The emergency stop on the robot's back needs a seat. The button has a 22 mm thread, a 29 mm flange and a red mushroom 40 mm across, which stands 25 mm high. The standard wants a yellow ground behind the red.

The rear cover is a 3 mm plastic shell with a round window of 40 mm, seen straight from behind. Its outside is curved both ways. At 32 mm from the centre it falls away by about 2 mm at the sides and about 4 mm above and below. The button must stand square to the surface at the centre of the window, and its seat may rise at most 4 mm there, or the mushroom would meet walls before the bumper does.

People will hit it with the palm, and the blow must go into the shell, not into glue. 300 a year.

The button needs a flat seat, and the shell offers none. The collar is flat in front and follows the curved shell behind, so it grows thicker towards its rim. Such a shape is easily printed in PA12, which also takes a yellow dye, so no paint can chip off.

It lies on the outside of the shell. At 64 mm across, it overlaps the 40 mm window by 12 mm all round, and a palm's blow presses it onto the shell. The glue only keeps it from turning or falling off. The yellow also shows 12 mm beyond the mushroom.

At the centre the face stands 1.5 mm off the surface. A barrel of 39.4 mm enters the window and centres the collar. It leaves 6 mm of material under the button, for the panel nut to clamp. The bore is 22.4 mm, and the front edge has a 1 mm chamfer.

The model, in FreeCAD:

```python
"""Stop collar. Yellow, as the ground of a stop button is; it lies on the outside of the rear shell, which takes the blow.

It is drawn in its place on the robot: z is the height above the floor, +y points to the back, and the window's centre is at x = 0, z = 688."""

import math
import FreeCAD as App
import Part
from FreeCAD import Vector

AFT = Vector(0, 1, 0)
TOP = 780
BOND = 0.1
SEAM_Y = 30  # the front and rear shells meet here, at the widest line of the body, so that they leave their tools
FULL_FRONT, FULL_BACK, DRAFT = 2.4, 2.1, 0.06  # how full the sections are; lean of the flanks from the seam
ROWS = [(100, 221, -209, 209), (171, 217, -209, 197), (230, 208, -208, 183), (300, 194, -207, 167), (370, 183, -204, 158), (440, 182, -197, 158),
        (510, 190, -187, 167), (580, 195, -174, 181), (640, 186, -156, 190), (685, 169, -135, 188), (720, 145, -109, 176), (745, 117, -82, 155)]
CAP_HALF = 139.5
STOP_Z = 688
STOP_D = 22
STOP_WINDOW = 40
COLLAR_D, COLLAR_FACE, COLLAR_T, COLLAR_PLAY = 64, 1.5, 6, 0.3  # its face stands so far off the skin; thickness under the button


def profile(column):
    """Side (1), front (2) or back (3) line of the body: distance from the middle, or for front and back from the seam, height."""
    points = [Vector(abs(row[column] - SEAM_Y * (column > 1)), row[0], 0) for row in ROWS] + [Vector(0, TOP, 0)]
    line = Part.BSplineCurve()
    line.interpolate(Points=points, InitialTangent=Vector(0, 1, 0), FinalTangent=Vector(-1, 0, 0))
    return [(p.x, p.y) for p in line.toShape().discretize(401)]


PROFILES = [profile(column) for column in (1, 2, 3)]


def section(z):
    """Half width, depth in front of the seam, depth behind it and lean of the body at a height."""
    sizes = []
    for line in PROFILES:
        (r0, z0), (r1, z1) = next(((a, b) for a, b in zip(line, line[1:]) if b[1] >= z), line[-2:])
        sizes.append(r0 + (r1 - r0) * (z - z0) / (z1 - z0))
    return (*sizes, DRAFT * min(1, (sizes[0] / CAP_HALF) ** 3))


def flank(sizes, y):
    """Half width of a section at y."""
    half, front, back, lean = sizes
    depth, full = (back, FULL_BACK) if y > SEAM_Y else (front, FULL_FRONT)
    t = min(abs(y - SEAM_Y) / depth, 1)
    return (half - lean * depth * t * (1 - t) ** 2) * (1 - t ** full) ** (1 / full)


def face_y(sizes, x, side=-1):
    """Front (-1) or back (1) of a section at x."""
    near, far = SEAM_Y, SEAM_Y + side * sizes[1 if side < 0 else 2]
    for _ in range(30):
        mid = (near + far) / 2
        near, far = (mid, far) if flank(sizes, mid) > abs(x) else (near, mid)
    return near


def rim_points(sizes, z, count=48):
    """Points round a section, anticlockwise from the middle of the back."""
    points = []
    for k in range(count):
        s, c = math.sin(2 * math.pi * k / count), math.cos(2 * math.pi * k / count)
        depth, full = (sizes[2], FULL_BACK) if c > 0 else (sizes[1], FULL_FRONT)
        y = SEAM_Y + depth * c * (abs(s) ** full + abs(c) ** full) ** (-1 / full)
        points.append(Vector(-math.copysign(flank(sizes, y), s) if k % (count // 2) else 0, y, z))
    return points


def closed(points):
    curve = Part.BSplineCurve()
    curve.interpolate(Points=points, PeriodicFlag=True, Parameters=[float(k) for k in range(len(points) + 1)])
    curve.setOrigin(len(points) // 2 + 1)
    return Part.Wire([curve.toShape()])


def skin(inset=0):
    """The body as one solid, moved in by inset square to its surface."""
    side, wires = PROFILES[0], []
    for k in [*range(0, 389, 12), 396]:
        below, row, above = (rim_points(section(z), z) for _, z in (side[max(k - 2, 0)], side[k], side[k + 2]))
        points = [p - (row[(i + 1) % len(row)] - row[i - 1]).cross(above[i] - below[i]).normalize() * inset for i, p in enumerate(row)]
        wires.append(closed(points if 0 < k < 396 else [Vector(p.x, p.y, points[0].z) for p in points]))
    return Part.makeLoft(wires, True, False, False, 8)


def on_back(x, z, side=1):
    """A point of the back (1) or front (-1) and its outward normal."""
    y = lambda x, z: face_y(section(z), x, side)
    return Vector(x, y(x, z), z), Vector(y(x - 1, z) - y(x + 1, z), 2, y(x, z - 1) - y(x, z + 1)).normalize() * side


STOP_SKIN, STOP_OUT = on_back(0, STOP_Z)
STOP = STOP_SKIN + STOP_OUT * COLLAR_FACE


def bored(point, way, d, depth):
    """A hole along a line, to depth on each side of the point."""
    return Part.makeCylinder(d / 2, 2 * depth, point - way * depth, way)


collar = Part.makeCylinder(COLLAR_D / 2, 20, STOP - STOP_OUT * 20, STOP_OUT)
collar = collar.makeChamfer(1, [e for e in collar.Edges if e.CenterOfMass.distanceToPoint(STOP) < 0.01])
collar = collar.cut(skin(-BOND))

spigot = bored(Vector(0, STOP.y, STOP_Z), AFT, STOP_WINDOW - 2 * COLLAR_PLAY, 20)
spigot = spigot.common(Part.makeCylinder(COLLAR_D, COLLAR_T - 0.5, STOP - STOP_OUT * COLLAR_T, STOP_OUT))
collar = collar.fuse(spigot).removeSplitter()
collar = collar.cut(bored(STOP, STOP_OUT, STOP_D + 0.4, 10))

result = collar.removeSplitter()
Part.show(result)
```
